- Job: carries a 235 kg industrial robot on a concrete floor and spreads its tipping load.
- Datum: the robot's swing axis at x = 0, y = 0; x runs to the front.
- On top lies a 40 mm deck, which covers x −840 to 520 and y ±340. The robot's foot stands on it.
- Eight M24 bolts come down through foot and deck at (240, ±232), (−45, ±275), (−330, ±262), (445, 0) and (−560, 0). They reach 34 mm below the deck.
- Two 20 mm dowels at (95, ±240) stand in the plate and locate deck and foot.
- Below: concrete, with four M36 anchors. Their washers are 110 mm across and must clear the deck.
- Load: 26 kN m of tipping in any direction in an emergency stop.
- Floor space: at most 1,800 × 850 mm.
- Indoors, with oil mist. 300 a year.

The plate needs area and thread depth, not strength, so I flame-cut it from S235 plate. It is 1,600 × 750 mm with 100 mm corners.

The anchors stand at x = 500 and −890, y = ±268, outside the deck. Across the narrow way, 26 kN m over 536 mm puts 26 / 0.536 / 2 = 24 kN on each of two anchors, before the robot's weight helps. Their holes are 39 mm, which leaves 1.5 mm all round to meet anchors set in concrete.

The thickness is 70 mm. The M24 threads are 42 mm deep for the bolts' 34 mm, and their core holes still leave 22 mm of steel beneath, so no thread opens onto the floor. The dowel holes are 28 mm deep.

The top edge is rounded by 12 mm, because people walk past it. Four 9 mm holes hold the plate while it is machined.

The part in build123d (millimetres):

```python
"""Floor plate."""

import math
from collections import namedtuple
from build123d import *

PITCH = {3: 0.5, 4: 0.7, 5: 0.8, 6: 1, 8: 1.25, 10: 1.5, 12: 1.75, 16: 2, 20: 2.5, 24: 3, 36: 4}  # ISO 261
DRAFT = 1.2
Holes = namedtuple("Holes", "plane spots d mouth end through pitch lead", defaults=(False, 0, 0))


def drilled(plane, spots, d, mouth, end):
    return Holes(plane, tuple(spots), d, mouth, end, True)


def tapped(plane, spots, d, mouth, end, through=False, pitch=0):
    return Holes(plane, tuple(spots), d, mouth, end, through, pitch or PITCH[d])


def both_sides(*spots):
    return tuple((x, side * y) for x, y in spots for side in (1, -1))


def symmetric(*discs):
    """An outline's corner circles (x, y, r), from those with y >= 0."""
    return (*discs, *((x, -y, r) for x, y, r in discs[::-1] if y))


PLATE_T = 70
PLATE_EDGE = 12
PLATE = symmetric((505, 275, 100), (-895, 275, 100))
ANCHORS = both_sides((500, 268), (-890, 268))
FEET = (*both_sides((240, 232), (-45, 275), (-330, 262)), (445, 0), (-560, 0))
BASE_DOWELS = both_sides((95, 240))
PLATE_TOOLING = both_sides((200, 120), (-400, 120))
PLATE_HOLES = dict(anchors=drilled(Plane.XY, ANCHORS, 39, PLATE_T, 0), feet=tapped(Plane.XY, FEET, 24, PLATE_T, 28),
                   dowels=Holes(Plane.XY, BASE_DOWELS, 20, PLATE_T, 42), tooling=drilled(Plane.XY, PLATE_TOOLING, 9, PLATE_T, 0))


def belt(discs, less=0):
    """The outline round corner circles (x, y, r), anticlockwise; r < 0 is a hollow corner. less sets it in."""
    discs = [(Vector(x, y), r - less) for x, y, r in discs]
    if len(discs) == 1:
        return Pos(discs[0][0]) * Rot(0, 0, 77) * Wire.make_circle(discs[0][1])
    pairs = list(zip(discs, discs[1:] + discs[:1]))
    normals = [math.atan2((b - a).Y, (b - a).X) - math.acos((ra - rb) / (b - a).length) for (a, ra), (b, rb) in pairs]
    on = lambda c, r, angle: c + Vector(math.cos(angle), math.sin(angle)) * r
    edges = []
    for k, ((a, ra), (b, rb)) in enumerate(pairs):
        turn = (normals[k] - normals[k - 1]) % math.copysign(math.tau, ra)
        edges.append(Edge.make_three_point_arc(on(a, ra, normals[k - 1]), on(a, ra, normals[k] - turn / 2), on(a, ra, normals[k])))
        edges.append(Edge.make_line(on(a, ra, normals[k]), on(b, rb, normals[k])))
    return Wire(edges)


def pad(plane, discs, foot, top, edge=0, draft=DRAFT, less=0):
    """A drafted boss on a belt outline, from the height foot to top, with its top edge rounded."""
    with BuildPart() as boss:
        if draft:
            add(Solid.make_loft([Pos(0, 0, foot) * belt(discs, less), Pos(0, 0, top) * belt(discs, less + abs(top - foot) * math.tan(math.radians(draft)))], ruled=True))
        else:
            extrude(Face(Pos(0, 0, foot) * belt(discs, less)), top - foot, dir=(0, 0, 1))
        if edge:
            fillet(boss.edges().group_by(Axis.Z)[-1 if top > foot else 0], edge)
    return plane * boss.part


def spun(profile, plane=Plane.XY):
    """A solid of revolution about the plane's z, from a closed profile of (radius, z)."""
    with BuildPart() as solid:
        with BuildSketch(Plane.XZ):
            with BuildLine():
                Polyline(*profile, close=True)
            make_face()
        revolve(axis=Axis.Z)
    return solid.part if plane == Plane.XY else plane * solid.part


def drill(*groups):
    """Cuts groups of holes into the piece that is being built. A blind thread's core goes two pitches deeper."""
    for h in groups:
        way = math.copysign(1, h.end - h.mouth)
        mouth = [(h.d / 2 + h.lead, h.mouth), (h.d / 2, h.mouth + way * h.lead)] if h.lead else [(h.d / 2, h.mouth)]
        core = [(core_size(h) / 2, h.end), (core_size(h) / 2, h.end + 2 * way * h.pitch)] if h.pitch and not h.through else []
        wall = [*mouth, (h.d / 2, h.end), *core]
        tool = spun([(0, h.mouth), *wall, (0, wall[-1][1])])
        add([h.plane * Pos(x, y) * tool for x, y in h.spots], mode=Mode.SUBTRACT)


def core_size(h):
    return round(h.d - h.pitch, 1)


with BuildPart() as plate:
    add(pad(Plane.XY, PLATE, 0, PLATE_T, PLATE_EDGE, draft=0))
    drill(*PLATE_HOLES.values())

result = plate.part
```
